Carries and drives one wheel of a classroom robot car. Distances run outward from the gearbox's inner wall.

- Inner bearing: bore 2.0 mm, usable from 0 to 4.0 mm.
- A nylon gear is pressed on from the inner end, from 4.15 to 14.8 mm. Its bore is a 2.94 mm D for the first 5 mm, then round. It must hold when the wheel is pulled off.
- A loose gear (14.95 to 20.2 mm) and the outer bearing (20.35 to 24.3 mm) slide on from the outer end; both have 3.15 mm bores.
- The wheel's hub begins at 25.0 mm and has a D bore 8 mm deep, for a 3 mm shaft with a flat 0.5 mm deep. The tyre's middle is at 32.5 mm.
- Load: 33 N across the axle at the tyre's middle, standing; 85 mN m of torque; about 130 rpm.
- Handled by pupils, no upkeep.
- 6,000 a year.

Most of the length can stay as bought: 3 mm bright bar fits both 3.15 mm bores. I choose 303 stainless, which cuts freely and does not rust in pupils' hands.

Only the inner 3.65 mm is turned down, to 1.95 mm, for the inner bearing. It starts 0.5 mm outside the wall. The small journal also keeps the friction torque low.

Two flats, 0.5 mm deep, drive the gear and the hub. The gear's is 5 mm long and ends in a step against which the gear stops. The hub's is 8.5 mm, a little longer than its bore, so that the hub reaches the axle's end.

The weakest place is where the hub's flat begins, 8 mm inside the tyre's middle. 33 N × 8 mm over 2.0 mm³ is 132 MPa, under the steel's yield of about 240.

Chamfers lead the bores on. A diamond knurl of 0.4 mm pitch, rolled last from 9.65 to 14.15 mm, grips the gear's round bore and keeps the gear on when the wheel is pulled off. Plain bar would press only 0.03 mm a side into the 2.94 mm bore, and nylon creeps; the knurl measures 3.1 mm over its crests, which bite 0.08 mm a side. The program draws it as a plain band of that diameter. The loose parts come from the other end and never cross it.

The part in build123d (millimetres):

```python
"""Axle. Z runs outward from its inner end, which lies 0.5 mm outside the gearbox's inner wall.

Only the knurl under the pressed-on gear stands above the bar, so the loose gear and the outer bearing slide on and off.
"""

from build123d import *

ON_BASE = (Align.CENTER, Align.CENTER, Align.MIN)
COUNTERSINK = 0.2
TYRE_WIDTH = 15.0
TYRE_Y = 43.0
HUB_BORE_DEPTH = 8.0
AXLE_D, AXLE_CHAMFER = 3.0, 0.3
JOURNAL_D = 1.95  # the axle's inner end, which runs in the bush
HUB_FLAT, GEAR_FLAT, FLAT_DEPTH = 8.5, 5.0, 0.5  # lengths of the flats for the hub and for the axle gear, which stops at its flat's end
WEB_Y = 10.5
END_PLAY = 0.15
BUSH_LENGTH = 4.0
AXLE_GEAR_W = BUSH_LENGTH + END_PLAY
AXLE_W = 0.5  # the journal ends short of the bush's pressed spigot
AXLE_LENGTH = TYRE_Y - TYRE_WIDTH / 2 - WEB_Y + HUB_BORE_DEPTH - AXLE_W
JOURNAL_LENGTH = AXLE_GEAR_W - AXLE_W
# A diamond knurl of 0.4 pitch bites into the round part of the pressed-on gear's bore; drawn as a plain band over its crests
KNURL_FROM, KNURL_LENGTH, KNURL_D = JOURNAL_LENGTH + GEAR_FLAT + 0.5, 4.5, 3.1

with BuildPart() as axle:
    Cylinder(JOURNAL_D / 2, JOURNAL_LENGTH, align=ON_BASE)
    with Locations((0, 0, JOURNAL_LENGTH)):
        Cylinder(AXLE_D / 2, AXLE_LENGTH - JOURNAL_LENGTH, align=ON_BASE)
    chamfer(axle.edges().filter_by(GeomType.CIRCLE).group_by(SortBy.RADIUS)[-1], AXLE_CHAMFER)
    chamfer(axle.edges().sort_by(Axis.Z)[0], COUNTERSINK)
    for start, length in ((JOURNAL_LENGTH, GEAR_FLAT), (AXLE_LENGTH - HUB_FLAT, HUB_FLAT)):
        with Locations((AXLE_D / 2 - FLAT_DEPTH, 0, start)):
            Box(AXLE_D, AXLE_D, length, align=(Align.MIN, Align.CENTER, Align.MIN), mode=Mode.SUBTRACT)
    with Locations((0, 0, KNURL_FROM)):
        Cylinder(KNURL_D / 2, KNURL_LENGTH, align=ON_BASE)

result = axle.part
```
